- The hinge eye of a tilting knife carrier, whose stem is a 10 mm aluminium plate.
- Fixed pin: 16 mm, level, square to the plate and held in two lugs 24.4 mm apart. The plate stands midway between them.
- Bearings: two dry flanged bushes of 16 x 18 mm, 12 mm long including a 1 mm flange of 24 mm.
- Room round the pin's axis: a flange 19 mm ahead. When the carrier is lowered in, the slots it passes end 17 mm behind the axis.
- A cut branch loads the pin with 8.7 kN down and 3 kN fore and aft, and presses the eye sideways with 8.4 kN.
- Slow swing through 20°, no greasing, wet.
- 40 a year.

A 10 mm plate is too short for a hinge that is also pushed sideways, so the eye is a separate sleeve through it. The lugs give the length: 24.4 mm less two bush flanges of 1 mm and 0.2 mm of play a side leaves 22 mm. The two bushes then fill the bore end to end, and the pin bears at 9.2 kN / (16 × 22) = 26 MPa.

Outside it is 28 mm, a wall of 5 mm round the 18 mm bore. At 14 mm radius it stays 5 mm from the flange ahead and passes the slots with 3 mm to spare.

It is drilled and parted from 6061 bar, the same alloy as the stem, and welded in on both faces of the plate. Welding pulls a thin sleeve out of round, so the bore is reamed for the bushes afterwards. Each end of the bore has a 1 mm lead-in, so the bushes start straight.

The model, in FreeCAD:

```python
"""Stem boss."""

import FreeCAD as App
import Part
from FreeCAD import Vector

LEAD = 0.5  # lead-in chamfers
BUSH_LEAD = 1
STEM_BUSH = (16, 18, 12, 24, 1)
STEM_BOSS = (28, 22)


def rims(shape, diameter):
    """The circular edges of a shape with this diameter."""
    return [e for e in shape.Edges if isinstance(e.Curve, Part.Circle) and abs(e.Curve.Radius - diameter / 2) < 1e-6]


size = STEM_BOSS
bore = STEM_BUSH[1]

boss = Part.makeCylinder(size[0] / 2, size[1])
boss = boss.cut(Part.makeCylinder(bore / 2, size[1] + 2, Vector(0, 0, -1)))
boss = boss.makeChamfer(LEAD, rims(boss, size[0]))
boss = boss.makeChamfer(BUSH_LEAD, rims(boss, bore))

result = boss
Part.show(result)
```
